- The axle of a small free-turning front wheel on a robot mower.
- Datum: the wheel's middle plane. The fork's two cheeks have their outer faces 22.6 to each side, and are about 3.6 thick. Their holes are 6.05.
- The wheel's hub lies between the cheeks, 37 long, with a bore of 6.16 at its ends. The wheel turns on the axle.
- Load: 120 N across the axle, when a bump throws the whole front weight onto one wheel, with a factor of three.
- It must go in from one side by hand and come out again for cleaning.
- Wet grass, soil and fertiliser. 40,000 a year, for two wheels in each mower.

This is a plain pin with a head at one end and a groove for a bought E-clip at the other, so it goes in by hand and comes out without damage.

The shank is 5.96 mm, which slides through both cheeks and lets the wheel turn. Even if the whole load stood in the middle of a 42 mm span, it would bend the pin with 120 x 42 / 4 = 1,260 N mm, or about 61 MPa. Stainless 304 carries that easily, and resists soil and fertiliser.

From head to groove it measures 45.8 mm over a fork of 45.2, so the cheeks are held but never squeezed onto the wheel. The groove lies outside the cheek, where the pin isn't bent. The head is 10 mm across, and the tip is chamfered to find the second hole.

Cold heading makes head and shank from wire with hardly any waste.

CAD program (CadQuery, mm):

```python
"""Caster axle. z = 0 is the face under its head, 22.9 from the wheel's middle plane; the shank points to -Z."""

import cadquery as cq

PIN_D = 6
CLIP_GROOVE = 5
AXLE_GRIP = 45.8
grip = AXLE_GRIP

r = PIN_D / 2 - 0.02
result = (
    cq.Workplane("XZ")
    .polyline([
        (0, 2), (4.6, 2), (5, 1.6), (5, 0), (r, 0), (r, -grip),
        (CLIP_GROOVE / 2, -grip), (CLIP_GROOVE / 2, -grip - 0.75), (r, -grip - 0.75),
        (r, -grip - 2.5), (r - 0.5, -grip - 3), (0, -grip - 3),
    ])
    .close()
    .revolve(360, (0, 0, 0), (0, 1, 0))
)
```
